The top of our fan filter housing is a flat stainless sheet, 0.91 mm thick and 575 mm wide, and it needs support across its width at two places, 303 mm either side of the middle. Design the piece that goes under it there.

The long walls' inner faces are 573.18 mm apart. An ionizer supply and a control box stand on the top nearby, and about 25 N of their weight comes to one stiffener; take it at mid-span. At one of the two places, two blind nuts for the control box hang 11.2 mm below the sheet's inner face. They are 8.1 mm across and sit 1 mm off the stiffener's centre line, 71 and 214 mm from the middle of the width.

Stay within 55 mm either side of the centre line. Fan air at 0 to 40 °C passes below. We build 1,500 housings a year, so 3,000 pieces.

A hat section gives a thin sheet depth and leaves a hollow for the two blind nuts. I fold it from 0.91 mm 304 after turret punching.

The hat is 24 mm wide and its hollow is 14 mm deep, so the nuts, which hang 11.2 mm down, clear its floor by 2.8 mm. The same piece then serves both places.

The section alone, with its rounded bends, has a second moment of about 2,760 mm⁴. Under 25 N at mid-span it sags 25 x 573³ / (48 x 193,000 x 2,760) = 0.18 mm. Aluminium of the same section would sag nearly three times as much.

The brims bring the width to 56 mm and carry two rows of five rivets, 40 mm apart, at a pitch of 137 mm. At 566 mm long the piece stops 3.6 mm short of each wall, clear of the bends in the shell's corners.

The part in CadQuery (millimetres):

```python
"""Stiffener."""

import cadquery as cq

THIN = 0.91
RIVET_HOLE = 3.3
STIFFENER_ROWS = 40
STIFFENER_PITCH = 137
STIFFENER_L, STIFFENER_W, HAT_W, HAT_H = 566, 56, 24, 14

brim, hat = STIFFENER_W / 2, HAT_W / 2 - THIN

stiffener = (
    cq.Workplane("YZ")
    .polyline([
        (brim, 0), (hat, 0), (hat, -HAT_H), (-hat, -HAT_H), (-hat, 0), (-brim, 0),
        (-brim, -THIN), (-hat - THIN, -THIN), (-hat - THIN, -HAT_H - THIN),
        (hat + THIN, -HAT_H - THIN), (hat + THIN, -THIN), (brim, -THIN),
    ])
    .close()
    .extrude(STIFFENER_L / 2, both=True)
)

# Inside of the bends, then outside
stiffener = (
    stiffener
    .edges(cq.selectors.BoxSelector((-1, -HAT_W, -HAT_H - THIN / 2), (1, HAT_W, -THIN / 2)))
    .fillet(THIN)
    .edges(cq.selectors.BoxSelector((-1, -HAT_W, -THIN / 2), (1, HAT_W, THIN / 2)))
    .fillet(2 * THIN)
    .edges("|X and <Z")
    .fillet(2 * THIN)
)

rivet_holes = (
    cq.Workplane("XY", origin=(0, 0, -2 * THIN))
    .rarray(STIFFENER_PITCH, STIFFENER_ROWS, 5, 2)
    .circle(RIVET_HOLE / 2)
    .extrude(3 * THIN)
)

result = stiffener.cut(rivet_holes)
```
